- Side plate of a cage that holds a 5 ml syringe as a water cylinder. Two plates stand 16.5 mm apart, and the syringe must come out again.
- Datum: the M4 pivot; x toward the rod.
- Syringe axis: y = 7.5. Barrel 13.7 mm diameter, shoulder at x = 18, length 66.5 mm. Its oval finger flange, 25.5 x 15.4 x 2 mm, is centred at x = 83.5, long way across the cage.
- End plate behind the shoulder: 3 mm thick at x = 16.5, with a 10 mm tab.
- Hook plates: 3 mm thick, at y = −1.5 and 16.5. Each has three hooks 9 mm long for each side plate, which enter and slide 4.5 mm toward the pivot; their necks then start at x = 21.5, 46.5 and 71.5.
- Locking keys: 3 mm in x and 4 mm in y, at x = 78.5 in the same two rows.
- Brackets outside are 23 mm apart. They stand only round the pivot, clear of the hooks, keys and flange, which reach out further.
- The user should see the water.
- Push: 40 N. 3,000 a year.

The push runs from the barrel's shoulder into the end plate, and from there through both side plates to the pivot. Each plate takes 20 N: 0.7 MPa on the end plate's tab and 20 / (3 x 4) = 1.7 MPa at the screw. MDF of 3 mm carries that and leaves 0.25 mm to the brackets.

All joints are loose, so their slots are 0.2 to 0.3 mm wider than the pieces that pass through. The hook slots are 9.25 mm long, enough for a hook to enter before it slides. The flange passes through a slot of 13 x 2.3 mm, which holds the barrel when the rod pulls.

The plate is 25 mm high, which keeps 1.9 mm outside the hook slots and 1.4 mm outside the higher key slots, and it ends 87 mm from the pivot, just past the flange. A window of 47 x 8.5 mm shows the water. With so many narrow slots, laser cutting is the natural process.

CAD program (CadQuery, mm):

```python
"""Cage side."""

from math import asin, atan2, cos, hypot, sin
import cadquery as cq

T = 3                       # MDF sheet, to be set to each batch's thickness
PLAY = 0.25                 # between plates that move past each other
SLIP = 0.2                  # a hole or slot that takes a loose piece is so much wider
TAB = 10
M4_HOLE = 4.2
EYE_R = 5                   # round an M4 pivot
SIDES = (-1, 1)             # below and above the syringe's axis
OFFSET = 7.5                                # of the syringe from the pins
CAGE_L, CAGE_H, CAGE_NOSE_X, CAGE_R = 87, 25, 12.5, 3
CAGE_WINDOW = (47.5, 47, 8.5)               # middle, length, width
END_X = 16.5
HOOK_ROW = 9                                # hook plates and keys, from the syringe's axis
HOOKS = 3
HOOK_X = 17
HOOK_STEP = 25
HOOK_L = 9
HOOK_SLIDE = 4.5
KEY_X = 78.5
KEY_W = 4
FLANGE_SLOT = (2.3, 13)
BARREL_L = 66.5
FLANGE = (25.5, 15.4, 2)
SHOULDER_X = END_X + T / 2
FLANGE_X = SHOULDER_X + BARREL_L - FLANGE[2] / 2

HOOK_NECKS = [HOOK_X + k * HOOK_STEP + HOOK_SLIDE for k in range(HOOKS)]

top = CAGE_H - EYE_R
window_x, window_l, window_w = CAGE_WINDOW

# the sloping edge from the nose meets the eye at a tangent
slope = atan2(-top, -CAGE_NOSE_X) - asin(EYE_R / hypot(CAGE_NOSE_X, top))
eye_point = (EYE_R * sin(slope), -EYE_R * cos(slope))

plate = (
    cq.Workplane("XY")
    .moveTo(0, -EYE_R)
    .lineTo(CAGE_L, -EYE_R)
    .lineTo(CAGE_L, top)
    .lineTo(CAGE_NOSE_X, top)
    .lineTo(*eye_point)
    .threePointArc((-EYE_R, 0), (0, -EYE_R))
    .close()
    .extrude(T)
    .edges("|Z and (>X or >Y)")
    .fillet(CAGE_R)
)

result = (
    plate
    .pushPoints([(0, 0)])
    .circle(M4_HOLE / 2)
    .cutBlind(T)
    .pushPoints([(window_x, OFFSET)])
    .slot2D(window_l, window_w)
    .cutBlind(T)
    .pushPoints([(END_X, OFFSET)])
    .rect(T + SLIP, TAB + SLIP)
    .cutBlind(T)
    .pushPoints([(FLANGE_X, OFFSET)])
    .rect(*FLANGE_SLOT)
    .cutBlind(T)
    .pushPoints([(x + (HOOK_L + PLAY) / 2, OFFSET + s * HOOK_ROW) for x in HOOK_NECKS for s in SIDES])
    .rect(HOOK_L + PLAY, T + SLIP)
    .cutBlind(T)
    .pushPoints([(KEY_X, OFFSET + s * HOOK_ROW) for s in SIDES])
    .rect(T + SLIP, KEY_W + SLIP)
    .cutBlind(T)
)
```
